On top of a robot's elbow, this part holds two lines side by side: an 80 mm hose conduit and a 45 mm cable harness. Take the midpoint between its two M8 fixing screws as zero, with the screws at x = ±14 mm on a flat pad that reaches from x = −26 to 26 and from y = −13 to 23, where the round arm housing rises out of it; the conduit's clamp has a foot of 142 × 44 mm centred at x = 118, y = −47, holds the conduit's middle 60 mm above it and has M6 screws at x = 56 and 180, and the harness clamp has one M6 screw at x = 32, y = −48. Allow 200 N in any direction at the conduit, in spray and warm air, for 400 robots a year.

All the fixing points lie in one plane, so a flat plate does the job and no bend is needed. It is laser cut from 6 mm S235.

The outline follows the clamps: 218 mm long and 82 mm deep at the pad, tapering to a 46 mm arm that just covers the conduit clamp's foot. Where that arm begins, at x = 62, 200 N in the worst direction gives 200 × √(56² + 60²) / 276 = 59 MPa, a quarter of the 235 MPa at which S235 yields, so the plate is strong enough for the conduit to swing about.

Six millimetres also gives the M6 screws one full diameter of thread. The clamps are therefore screwed straight into the plate, and nobody has to hold a nut underneath. The two M8 holes are plain clearance holes.

The corners are rounded and the edges tumbled, because hoses lie close by. Zinc plating protects it from the spray.

The model, in build123d:

```python
"""Top bracket."""

import math
from typing import NamedTuple
from build123d import *

SHOULDER_X, SHOULDER_Z = 320, 780
LOWER_ARM = 1075
ELBOW_OFFSET = 200
X, Y, Z = Vector(1, 0, 0), Vector(0, 1, 0), Vector(0, 0, 1)
ORIGIN = Vector(0, 0, 0)
AXIS_2 = Vector(SHOULDER_X, 0, SHOULDER_Z)
AXIS_3 = AXIS_2 + Z * LOWER_ARM
ELBOW = Pos(AXIS_3)


def cos(degrees):
    return math.cos(math.radians(degrees))


def sin(degrees):
    return math.sin(math.radians(degrees))


def across(axis, at=ORIGIN):
    """The plane through a point that looks along axis."""
    return Plane(at, x_dir=Y if abs(axis.X) > 0.999 else X - axis * axis.X, z_dir=axis)


def plan(z):
    return across(Z, Z * z)


def pointing(axis, at=ORIGIN):
    return across(axis, at).location


def at(place, *point):
    return Plane(place).from_local_coords(Vector(*point) if point else ORIGIN)


def oblong(u, v, width, height, radius=0):
    return [(u + a * width / 2, v + b * height / 2, radius) for a, b in ((-1, -1), (1, -1), (1, 1), (-1, 1))]


def bends(corners):
    """Start, middle and end of the round at each corner (u, v, radius) of an outline."""
    points, out = [Vector(*c[:2]) for c in corners], []
    for k, (corner, p) in enumerate(zip(corners, points)):
        a, b = (points[k - 1] - p).normalized(), (points[(k + 1) % len(points)] - p).normalized()
        radius, half = corner[2] if len(corner) > 2 else 0, a.get_angle(b) / 2
        reach = radius * cos(half) / sin(half)
        out.append((p + a * reach, p + (a + b).normalized() * (radius / sin(half) - radius), p + b * reach) if radius else (p, p, p))
    return out


def outline(corners, plane=Plane.XY):
    """A sketch from its corners, or a circle from its diameter."""
    if not isinstance(corners, list):
        return plane * Face(Wire.make_circle(corners / 2))
    rounds, edges = bends(corners), []
    for (start, middle, stop), following in zip(rounds, rounds[1:] + rounds[:1]):
        if (stop - start).length > 1e-6:
            edges.append(Edge.make_three_point_arc(start, middle, stop))
        if (following[0] - stop).length > 1e-6:
            edges.append(Edge.make_line(stop, following[0]))
    return plane * Face(Wire(edges))


def slab(corners, plane, thickness, edge=0, both=False):
    """An extrusion; edge rounds its far rim, or both rims."""
    with BuildPart() as part:
        extrude(outline(corners, plane), thickness, dir=plane.z_dir)
        if edge:
            rims = part.edges().group_by(Axis(plane.origin, plane.z_dir * thickness))
            fillet(rims[-1] + rims[0] if both else rims[-1], edge)
    return part.part


def turned(profile, axis=Z, at=ORIGIN):
    """A revolve of corners (radius, height, round) about an axis."""
    return Solid.revolve(outline(profile, Plane.XZ), 360, Axis.Z).moved(pointing(axis, at))


def sleeve(outer, inner, low, high, axis=Z, at=ORIGIN):
    return turned([(inner / 2, low), (outer / 2, low), (outer / 2, high), (inner / 2, high)], axis, at)


PITCH = {3: 0.5, 4: 0.7, 5: 0.8, 6: 1, 8: 1.25, 10: 1.5, 12: 1.75, 16: 2, 20: 2.5, 24: 3}
TAP_DRILL = {3: 2.5, 4: 3.3, 5: 4.2, 6: 5, 8: 6.8, 10: 8.5, 12: 10.2, 16: 14, 20: 17.5, 24: 21}
CLEARANCE = {3: 3.4, 4: 4.5, 5: 5.5, 6: 6.6, 8: 9, 10: 11, 12: 13.5, 16: 17.5, 24: 26}
COUNTERBORE = {4: 8, 5: 10, 6: 11, 8: 15, 10: 18, 12: 20, 16: 26, 24: 48}


class Drilling(NamedTuple):
    """One hole; depth is that of its full diameter. kind: drill, flat (bottom) or ream."""
    at: Vector
    along: Vector
    d: float
    depth: float
    kind: str = "drill"
    tap: int = 0
    tap_depth: float = 0
    pitch: float = 0

    def body(self):
        thread = [(self.tap / 2, 0), (self.tap / 2, self.tap_depth), (self.d / 2, self.tap_depth)] if self.tap else [(self.d / 2, 0)]
        point = 0 if self.kind == "flat" else 0.3 * self.d
        return turned([(0, 0), *thread, (self.d / 2, self.depth), (0, self.depth + point)], self.along, self.at)


def holes(spots, along, d, depth, kind="drill"):
    return [Drilling(Vector(p), along, d, depth, kind) for p in spots]


def threads(spots, along, size, depth, drilled=0):
    return [Drilling(Vector(p), along, TAP_DRILL[size], drilled or depth + 3 * PITCH[size], tap=size, tap_depth=depth, pitch=PITCH[size]) for p in spots]


class Screws(NamedTuple):
    """A set of socket screws: the points under the heads in place, the way the heads look, what they clamp, and how deep they are sunk."""
    name: str
    size: int
    length: int
    grip: float
    place: Location
    spots: list
    out: Vector
    sunk: float = 0
    beside: float = 0  # it is brought in from the side, so far from its axis

    def seen_from(self, place):
        move = Plane((place or self.place).inverse() * self.place)
        return [move.from_local_coords(Vector(p)) for p in self.spots], move.from_local_coords(self.out) - move.origin

    def clear(self, place=None):
        """Their holes in the clamped piece, which stands at place."""
        spots, out = self.seen_from(place)
        sunk = holes([p + out * self.sunk for p in spots], -out, COUNTERBORE[self.size], self.sunk, "flat") if self.sunk else []
        return sunk + holes(spots, -out, CLEARANCE[self.size], self.grip + 1)

    def tapped(self, place=None, drilled=0):
        spots, out = self.seen_from(place)
        return threads([p - out * self.grip for p in spots], -out, self.size, self.length - self.grip + 2 * PITCH[self.size], drilled)


class Clip(NamedTuple):
    """A rubber-lined cable clamp DIN 3016-1: its screw stands at the origin of its place, and the cables run along x beside it."""
    d: int
    place: Location
    rise: float = 0  # on a spacer

    @property
    def centre(self):
        return Vector(0, self.d / 2 + 9.5, self.d / 2 + CLIP_BAND)

    def screw(self):
        name, length = ("Hose clamp screw", 50) if self.rise else ("Cable clamp screw", 12)
        return Screws(name, 6, length, CLIP_BAND + self.rise, self.place, [Z * CLIP_BAND], Z)

    def body(self):
        with BuildPart() as clip:
            add([sleeve(self.d + 2 * CLIP_BAND - 0.4, 0, -CLIP_WIDTH / 2, CLIP_WIDTH / 2, X, self.centre), slab(oblong(0, self.centre.Y / 2 - 3, CLIP_WIDTH - 4, self.centre.Y + 10, 3), plan(0), CLIP_BAND)])
            add([sleeve(self.d, 0, -CLIP_WIDTH, CLIP_WIDTH, X, self.centre + Z * 0.1), sleeve(CLEARANCE[6], 0, -1, CLIP_BAND + 1)], mode=Mode.SUBTRACT)
        return clip.part


CLIP_BAND, CLIP_WIDTH = 2.5, 20
HARNESS_D = 45


def clip_at(d, spot, out, along, rise=0):
    """A clamp whose screw stands on this spot of a face that looks along out."""
    return Clip(d, Plane(Vector(spot) + out * rise, x_dir=along, z_dir=out).location, rise)


WALL_OUT = -404
CLAMP_FOOT = 10
CLAMP_SPAN = 124
BRACKET_SHEET = 6
FRAME_BRACKET_AT = pointing(-Y, Vector(-42, WALL_OUT - 3, 693)) * Rot(0, 0, -6)
ARM_PLUGS = [(-69, 811), (95, 811), (-52, 510), (112, 510)]
ARM_PAD_Y = -409
ARM_BRACKET_AT = pointing(-Y, AXIS_2 + Vector(13, ARM_PAD_Y, ARM_PLUGS[0][1]))
TOP_BRACKET_AT = ELBOW * Pos(200, -113, ELBOW_OFFSET + 70)
TOP_BRACKET_SCREWS = Screws("Top bracket screw", 8, 16, BRACKET_SHEET, TOP_BRACKET_AT, [Vector(x, 0, BRACKET_SHEET) for x in (-14, 14)], Z)
CLAMP_RISE = 34
TOP_BRACKET = [(-26, 12, 5), (-26, -70, 5), (192, -70, 5), (192, -24, 5), (62, -24, 10), (26, 12, 5)]
CLAMPS = [FRAME_BRACKET_AT * Pos(0, 0, BRACKET_SHEET), ARM_BRACKET_AT * Pos(26, 34, BRACKET_SHEET + CLAMP_RISE) * Rot(0, 0, 90), TOP_BRACKET_AT * Pos(118, -47, BRACKET_SHEET) * Rot(0, 0, 90)]
CLAMP_SCREWS = [Screws(name, 6, 16 + rise, CLAMP_FOOT + rise, at, [Vector(0, y * CLAMP_SPAN / 2, CLAMP_FOOT) for y in (-1, 1)], Z)
                for at, (name, rise) in zip(CLAMPS, (("Frame clamp screw", 0), ("Arm clamp screw", CLAMP_RISE), ("Top clamp screw", 0)))]
TOP_CLIP = clip_at(HARNESS_D, at(TOP_BRACKET_AT, 32, -48, BRACKET_SHEET), Z, Y)
TOP_BRACKET_THREADS = CLAMP_SCREWS[2].tapped(TOP_BRACKET_AT) + TOP_CLIP.screw().tapped(TOP_BRACKET_AT)
corners = TOP_BRACKET
thickness = BRACKET_SHEET
drillings = TOP_BRACKET_SCREWS.clear() + TOP_BRACKET_THREADS
windows = ()

with BuildPart() as piece:
    extrude(outline(corners), thickness, dir=Z)
    for window in windows:
        extrude(outline(window), thickness, dir=Z, mode=Mode.SUBTRACT)
    for hole in drillings:
        with Locations((hole.at.X, hole.at.Y, thickness)):
            Hole((hole.tap or hole.d) / 2)

result = piece.part
```
